Turned 65 degrees by a door latch, this cam hooks behind a keeper on an indoor cabinet's rim, draws the door in and holds it against a pull of 105 N at the keeper. From the spindle's axis, square to the door's free edge, the keeper stands from 30.5 to 32 mm and the box's side wall at 53.5 mm; from the spindle's end face, where the cam seats, the keeper's edge is 0.5 mm and the rim 1 mm toward the door, and an inner cover's edge is 4.5 mm toward the box's back. The spindle has a 4.9 mm square, in line with the keeper when locked, and two M3 threads 13 mm apart on a line 65 degrees from that direction, anticlockwise as seen from outside the door, which is also the way the spindle turns to lock; 1,200 cams a year are needed.

A flat plate is enough, because seat and keeper are almost level. It is 3 mm S235, laser cut, ground at one corner, tumbled and zinc plated, and it leaves 1.5 mm to the cover's edge.

The arm reaches 52 mm from the spindle: 20 mm past the keeper and 1.5 mm short of the side wall. It is 13 mm wide and set to one side of the axis. Turned back 65 degrees, it then stops over 10 mm short of the keeper; a central arm would leave about 4.

The corner that meets the keeper first is ground down by 1 mm at 15 degrees. With the 0.5 mm of play, it catches a door that stands up to 1.5 mm proud and pulls it in.

A 5.1 mm square hole takes the torque, and two 3.4 mm holes take the screws. Bending is worst there, where 17.5 mm of width is left: 105 N x 28.7 mm over 26 mm³ is about 115 MPa, half the yield.

The part in CadQuery (millimetres):

```python
"""Latch cam. Offset tongue with a lead-in that draws the door shut.

Origin: on the spindle's axis, in the face toward the box's back; the arm points to +x.
The face at z = 3 is toward the door and seats on the spindle's end face.
"""

import math

import cadquery as cq

LATCH_TURN = 65
CAM_T = 3
CAM_SQUARE = 5
CAM_SCREW_PITCH = 13
CAM_OUTLINE = [(-10, -14), (52, -14), (52, -1), (11, -1), (11, 12), (-10, 12)]
CAM_R = 4
CAM_LEAD, CAM_RAMP, CAM_ENTRY = 1, 15, 45  # lead-in on the corner that meets the keeper: depth, slope, direction
CLEARANCE = {3: 3.4, 4: 4.5, 5: 5.5, 6: 6.6, 8: 9}
SIDES = (-1, 1)


def polar(radius, angle):
    a = math.radians(angle)
    return cq.Vector(radius * math.cos(a), radius * math.sin(a), 0)


CAM_SCREWS = [polar(s * CAM_SCREW_PITCH / 2, LATCH_TURN) for s in SIDES]
CAM_TIP = cq.Vector(CAM_OUTLINE[2]) + cq.Vector(-CAM_R, -CAM_R, CAM_T - CAM_LEAD) + polar(CAM_R, CAM_ENTRY)

cam = cq.Workplane("XY").polyline(CAM_OUTLINE).close().extrude(CAM_T).edges("|Z").fillet(CAM_R)

holes = (
    cq.Workplane("XY")
    .rect(CAM_SQUARE + 0.1, CAM_SQUARE + 0.1)
    .pushPoints(CAM_SCREWS)
    .circle(CLEARANCE[3] / 2)
    .extrude(CAM_T)
)

lead_in = (
    cq.Workplane("XY", origin=CAM_TIP.toTuple())
    .transformed(rotate=(0, 0, CAM_ENTRY))
    .transformed(rotate=(0, CAM_RAMP, 0))
    .rect(20, 20)
    .extrude(5)
)

result = cam.cut(holes).cut(lead_in)
```
